On a band saw, this line carries hydraulic oil both ways between a union in the machine's base and the holding valve on the cylinder that lifts the saw's bow. Both fittings face straight up and take 8 mm tube in a 24° cone, with a stop 7 mm below the mouth; from the union's mouth, the valve's mouth lies 56 mm to the rear and 30.5 mm higher, and each coupling nut is 15 mm long and must slide back along the tube off 8 mm of thread. The pump sends 9 l/min through the line at up to 25 bar, coolant splashes over it, the bow comes down to about 300 mm above the union's mouth, and 200 are needed a year.

Since both mouths look upward, the pipe is an upside-down U whose two ends drop into their fittings together. The legs are 56 mm apart, so a bend of 28 mm radius turns from one straight into the other as a plain half circle. That radius is 3.5 times the tube's diameter, gentle enough to keep the bore open.

The top of the centre line lies 87 mm above the union's mouth. This leaves 87 - 30.5 - 28 = 28.5 mm of straight tube above the valve, room for the 15 mm nut to slide back off its thread.

Steel tube of 8 x 1 mm fits the cones. At 25 bar its wall sees 2.5 x 6 / (2 x 1) = 7.5 N/mm², very little for S235, and 9 l/min flows through the 6 mm bore at 5.3 m/s. The tube is sawn to about 190 mm, bent, and zinc plated against the coolant.

The model, in build123d:

```python
"""Lift pipe. Its origin is the union's mouth, with Z up; the finished pipe is turned half round, so that the machine's rear, and the valve's leg, lie toward -Y."""

from build123d import *

RIGHT = (1, 0, 0)
BACK = (0, 1, 0)
UP = (0, 0, 1)
CUT = Mode.SUBTRACT
RUN = 0.05
WALL = 6
FOOT_T = 10
FLOOR_Z = FOOT_T + WALL
DECK_Z = 435
DECK_T = 12
SEAT_Z = 395
SEAT_T = 20
OIL_RISER = (1122, 524)
FEED_RISERS = {"to regulator": (280, 80), "from regulator": (320, 80)}  # where the feed valve's lines come up through the deck
UNION_L = 38
UNION_DROP = 30
PIPE_D = 8
PIPE_WALL = 1
PIPE_BEND = 28
PIPE_STOP = 7
ADAPTER_L = 16
ELBOW_L = 24
FEED_PIPE_Y, LIFT_PIPE_Z = 321, 500  # where the feed valve's pipes rise, and the top of the lift's
COLUMN_X = 1215
LIFT_Y = 615
LIFT_FOOT_W = 150
LIFT_HEAD_T = 35
HOLDING_INLET = (-18, -35, 15)
PACK_X = 290
PACK_Y = 329
TANK_H = 156
LID_T = 8
GASKET_T = 1.6
LID_Z = TANK_H + GASKET_T + LID_T
PACK_MOTOR_AT = (-80, -105)
MANIFOLD_AT = (-110, 100)
MANIFOLD = (160, 80, 70)
OIL_PUMP_AXIS = 80
OIL_PUMP_HALF = 45
SUCTION_X = 165
OIL_OUTLET = (SUCTION_X, OIL_PUMP_HALF, OIL_PUMP_AXIS)
VALVE_X = (-30, 30)
JACK = Pos(COLUMN_X, LIFT_Y, SEAT_Z)
HOLDING = JACK * Pos(-LIFT_FOOT_W / 2, 0, LIFT_HEAD_T / 2)
PACK = Pos(PACK_X, PACK_Y, FLOOR_Z)
OIL_PUMP = PACK * Pos(*PACK_MOTOR_AT, LID_Z)
VALVE_BLOCK = PACK * Pos(*MANIFOLD_AT, LID_Z)


def point(frame, *p):
    return tuple(round(v, 6) for v in (frame * Pos(*p)).position)


def along_x(x, y=0, z=0):
    """The place of a turned piece whose axis lies along X."""
    return Plane((x, y, z), x_dir=BACK, z_dir=RIGHT).location


def facing(at, way):
    return Plane(at, z_dir=way).location


NG6 = {"P": (10.4, 1.25), "T": (-10.4, 1.25), "A": (0, -7.55), "B": (0, 9.95)}  # ISO 4401-03, about the middle of the valve
GALLERY_Z = 35
MANIFOLD_PORTS = {name: (VALVE_X[valve] + NG6[letter][0], NG6[letter][1], z, side) for name, valve, letter, z, side in (
    ("lift", 0, "B", 54, 1), ("clamp", 1, "B", 54, 1), ("unclamp", 1, "A", 28, 1),
    ("to regulator", 0, "T", 14, -1), ("from regulator", 1, "T", 14, -1), ("pump", 1, "P", GALLERY_Z, -1), ("plug", 0, "P", GALLERY_Z, -1))}
OIL_PORT_FACES = {name: VALVE_BLOCK * facing((x, side * MANIFOLD[1] / 2, z), (0, side, 0)) for name, (x, _, z, side) in MANIFOLD_PORTS.items()}
ADAPTERS = {name: place for name, place in OIL_PORT_FACES.items() if name != "plug"} | {"pump outlet": OIL_PUMP * facing(OIL_OUTLET, BACK), "holding valve": HOLDING * Pos(*HOLDING_INLET)}
UNIONS = {"lift": Pos(*OIL_RISER, SEAT_Z - SEAT_T) * Rot(0, 0, 180)} | {name: Pos(*at, DECK_Z - DECK_T) * Rot(0, 0, 90) for name, at in FEED_RISERS.items()}
ADAPTER_ENDS = {name: place * Pos(0, 0, ADAPTER_L) for name, place in ADAPTERS.items()}
UNION_TOPS = {name: place * Pos(0, 0, UNION_L) for name, place in UNIONS.items()}
UNION_TAILS = {name: place * along_x(ELBOW_L, 0, -UNION_DROP) for name, place in UNIONS.items()}
PIPES = {
    "Pump pipe": (ADAPTER_ENDS["pump"], ADAPTER_ENDS["pump outlet"], BACK, PACK_Y),
    "Feed pipe": (ADAPTER_ENDS["to regulator"], UNION_TAILS["to regulator"], BACK, FEED_PIPE_Y),
    "Feed return pipe": (ADAPTER_ENDS["from regulator"], UNION_TAILS["from regulator"], BACK, FEED_PIPE_Y),
    "Lift pipe": (UNION_TOPS["lift"], ADAPTER_ENDS["holding valve"], UP, LIFT_PIPE_Z),
}


def pipe_corners(name):
    """A pipe's centre line without its bends, from stop to stop, seen from the mouth of its first fitting."""
    start, end, way, level = PIPES[name]
    ends = [Vector(point(place, 0, 0, -PIPE_STOP)) for place in (start, end)]
    knees = [p + Vector(way) * (level - p.dot(Vector(way))) for p in ends]
    return [Vector(point(start.inverse(), *p)) for p in (ends[0], *knees, ends[1])]


name = "Lift pipe"

start, *knees, end = pipe_corners(name)
out, across, on = ((b - a).normalized() * PIPE_BEND for a, b in zip((start, *knees), (*knees, end)))
with BuildPart() as piece:
    with BuildLine() as path:
        Line(start, knees[0] - out)
        TangentArc(knees[0] - out, knees[0] + across, tangent=out)
        if (knees[1] - knees[0]).length > 2 * PIPE_BEND + RUN:
            Line(knees[0] + across, knees[1] - across)
        TangentArc(knees[1] - across, knees[1] + on, tangent=across)
        Line(knees[1] + on, end)
    with BuildSketch(Plane.XY.offset(-PIPE_STOP)):
        Circle(PIPE_D / 2)
        Circle(PIPE_D / 2 - PIPE_WALL, mode=CUT)
    sweep(path=path.wire())

result = piece.part
```
